Along a 12.69 mm ground aluminium tube, a rover's rocker arms must be kept from sliding sideways, and this part is the stop that does it. Its flat face bears on a nylon washer of 19 mm outside diameter, or backs up another stop of the same bore. Dragging the loaded rover sideways puts up to about 100 N on one of them. It has to be set anywhere along the tube, removed again with a hex key, and must not mark the tube, since bearings slide over the same surface. Four go into each rover, 80 a year, for dry outdoor use.

A set screw would raise a burr that a bearing could not pass, so this is a slit collar that grips all round. It is turned from 6061-T6 and reamed to 12.7 mm, then drilled, tapped and slit.

The outside is 28.5 mm, which covers the whole washer and just takes in the head of an M3 pinch screw. That screw stands 9.8 mm from the axis and leaves at least 1.5 mm of metal to the bore. A flat seat 4 mm from the slit's middle carries its head.

The collar is 9 mm thick and the slit 1 mm wide. With 1 kN in the screw and a friction of 0.15, two gripping halves hold at least 2 x 1000 x 0.15 = 300 N, three times the load. Chamfers of 0.3 mm ease it onto the tube.

The part in CadQuery (millimetres):

```python
"""Collar."""

import cadquery as cq

THREAD = 3                                     # M3 throughout, with thread locker in tapped metal
CLEAR = 3.4
LEAD_IN = 0.3
TUBE_D = 12.7
COLLAR_D, COLLAR_T, COLLAR_PINCH, COLLAR_SEAT = 28.5, 9, 9.8, 4
SLIT = 1


def drill(part, at, along, d, depth):
    """Cuts a round hole from a point, along a direction, out of the part."""
    plane = cq.Plane(origin=at, normal=along)
    return part.cut(cq.Workplane(plane).circle(d / 2).extrude(depth))


def sleeve(bore, d, length):
    return cq.Workplane("XY").circle(d / 2).circle(bore / 2).extrude(length)


def slit_collar(part, pinch=COLLAR_PINCH):
    """Cuts the slit and the pinch screw's hole out of the collar."""
    part = part.cut(cq.Workplane("XY").box(COLLAR_D, SLIT, COLLAR_D, centered=(False, True, True)))
    part = drill(part, (pinch, COLLAR_SEAT, COLLAR_T / 2), (0, 1, 0), 6, COLLAR_D)
    part = drill(part, (pinch, 0, COLLAR_T / 2), (0, 1, 0), CLEAR, COLLAR_D)
    return drill(part, (pinch, 0, COLLAR_T / 2), (0, -1, 0), THREAD, COLLAR_D)


collar = sleeve(TUBE_D, COLLAR_D, COLLAR_T).edges("%CIRCLE").chamfer(LEAD_IN)

result = slit_collar(collar)
```
